- A robot's upper body stands on its base with an open gap between them, for a scanner to see through. This part keeps that gap at four bolts.
- Lower neighbour: aluminium deck, 5 mm, with an M6 nut pressed from underneath into an 8.7 mm through hole.
- Upper neighbour: steel floor, 3 mm, with a 6.6 mm hole.
- Distance between their facing surfaces: 31 mm.
- An M6 × 45 bolt comes from above, tightened to about 6 kN.
- A plastic cover between them has an 18 mm hole round the bolt's axis and must not be clamped.
- Exposed to damp wiping.
- Yearly number: 1,200.

The bolt's clamping force is the real load, so the part is a thick tube in compression. It is 16 mm outside and 6.6 mm inside. The end faces are 15 mm across inside their chamfers, or 142 mm², and 6 kN gives 42 MPa at the floor. At the deck the nut's 8.7 mm hole leaves 117 mm² of seat, and 51 MPa. Both are far below the yield of 6061-T6 aluminium, which also stands damp wiping.

The outside diameter leaves 1 mm all round in the cover's 18 mm hole, so the clamping force goes past the plastic. It also gives the thin floor a wide seat. The 6.6 mm bore is the normal clearance for M6, and the bolt passes through to the deck's nut, so the spacer needs no thread.

The four lengths must agree or the body will lean. Each spacer is therefore turned and faced to 31 mm, not just sawn. Outer edges have 0.5 mm chamfers so that no burr holds a seat open.

CAD program (CadQuery, mm):

```python
"""Body spacer."""

import cadquery as cq

DECK = (326, 341, 5)
DECK_Z = 164
FLOOR_Z = 200
PILLAR_D = 16
DECK_TOP = DECK_Z + DECK[2]
CLEAR = {3: 3.4, 4: 4.5, 5: 5.5, 6: 6.6, 10: 10.2}  # holes that screws pass through


def tube(d, wall, length):
    return cq.Workplane("XY").circle(d / 2).circle(d / 2 - wall).extrude(length)


spacer = (
    tube(PILLAR_D, (PILLAR_D - CLEAR[6]) / 2, FLOOR_Z - DECK_TOP)
    .edges("%CIRCLE")
    .edges(cq.selectors.RadiusNthSelector(-1))
    .chamfer(0.5)
)

result = spacer
```
